Needed: 100,000 small pinions a year for the second reduction of a servo. Datum: the end face toward the deck.

- It turns freely on a fixed, hardened 2 mm pin at 3,600 rpm, greased.
- It drives a brass wheel of 50 teeth, module 0.3, 20 degrees, shift -0.1, at 9.25 mm centres. That wheel lies from 1.55 to 3.55 mm from the datum. The reduction is 50:11.
- It is driven by an aluminium wheel 1.0 mm thick, which it must carry at the datum end and turn without slip. Stall torque is 0.07 N m.
- Between the deck's bush and the next gear on the pin there is 4.2 mm. The pinion should float 0.2 mm.

Eleven teeth of module 0.3 leave little metal round a 2 mm pin. The root is 2.82 mm across and the bore 2.02 mm, a wall of 0.4 mm. The teeth carry 0.07 N m / 1.65 mm = 42 N and pass each point far more often than the wheel's, so the pinion is case-hardened 16MnCr5.

A shift of +0.45 thickens the tooth roots and avoids the undercut that 11 plain teeth would have.

One cut of teeth does two jobs. They run the full 4 mm, and over the first 1.0 mm they are turned down from 4.11 to 3.6 mm. These stubs press into a toothed hole in the aluminium wheel, and the step gives the wheel a shoulder. The stub has a 0.15 mm lead-in. The bore is reamed before hardening and opens with a small cone on the stub side.

CAD program (FreeCAD, mm):

```python
"""First pinion."""

import math

import FreeCAD as App
import Part
from FreeCAD import Vector


class Gear:
    """Involute spur teeth."""

    def __init__(self, module, teeth, shift=0, addendum=1, pressure=20, backlash=0.02):
        self.module = module
        self.teeth = teeth
        self.shift = shift
        self.addendum = addendum
        self.pressure = pressure
        self.backlash = backlash

    @property
    def pitch_r(self):
        return self.module * self.teeth / 2

    @property
    def tip_r(self):
        return self.pitch_r + self.module * (self.addendum + self.shift)

    @property
    def root_r(self):
        return self.pitch_r - self.module * (1.25 - self.shift)


FIRST_PINION = Gear(0.3, 11, 0.45, addendum=0.9)
FIRST_W = 1
FIRST_PINION_L = 4
FIRST_STUB_D = 3.6
STUB_LEAD_IN, BORE_LEAD_IN = 0.15, 0.1
PIN_BORE = 2.02


def toothed(gear):
    """The outline of a gear, with a tooth on +x."""
    tip_r, root_r = gear.tip_r, gear.root_r
    pressure = math.radians(gear.pressure)
    base_r = gear.pitch_r * math.cos(pressure)
    thick = gear.module * (math.pi / 2 + 2 * gear.shift * math.tan(pressure)) - gear.backlash

    def half_angle(r):
        roll = math.acos(min(base_r / r, 1))
        return thick / (2 * gear.pitch_r) + math.tan(pressure) - pressure - math.tan(roll) + roll

    def at(r, angle):
        return Vector(r * math.cos(angle), r * math.sin(angle), 0)

    pitch, flank, edges = 2 * math.pi / gear.teeth, (root_r, (root_r + tip_r) / 2, tip_r), []
    for middle in (k * pitch for k in range(gear.teeth)):
        rise = [at(r, middle - half_angle(r)) for r in flank]
        fall = [at(r, middle + half_angle(r)) for r in reversed(flank)]
        crest = [rise[-1], at(tip_r, middle), fall[0]]
        gap = [fall[-1], at(root_r, middle + pitch / 2), at(root_r, middle + pitch - half_angle(root_r))]
        edges += [Part.Arc(*points).toShape() for points in (rise, crest, fall, gap)]
    return Part.Face(Part.Wire(edges))


gear = FIRST_PINION
length = FIRST_PINION_L
stub_d = FIRST_STUB_D
stub_l = FIRST_W

stub_r, mouth_r, outside = stub_d / 2, PIN_BORE / 2 + BORE_LEAD_IN, gear.tip_r + 1
pinion = toothed(gear).extrude(Vector(0, 0, length))

# The profile lies on -x, in a gap between teeth, so the seam cuts no tooth
profile = [
    (stub_r - STUB_LEAD_IN, 0),
    (outside, 0),
    (outside, stub_l),
    (stub_r, stub_l),
    (stub_r, STUB_LEAD_IN),
    (stub_r - STUB_LEAD_IN, 0),
]
around_stub = Part.Face(Part.makePolygon([Vector(-r, 0, z) for r, z in profile]))
pinion = pinion.cut(around_stub.revolve(Vector(0, 0, 0), Vector(0, 0, 1), 360))

pinion = pinion.cut(Part.makeCone(mouth_r, 0, mouth_r))
pinion = pinion.cut(Part.makeCylinder(PIN_BORE / 2, length + 2, Vector(0, 0, -1)))

result = pinion
Part.show(result)
```
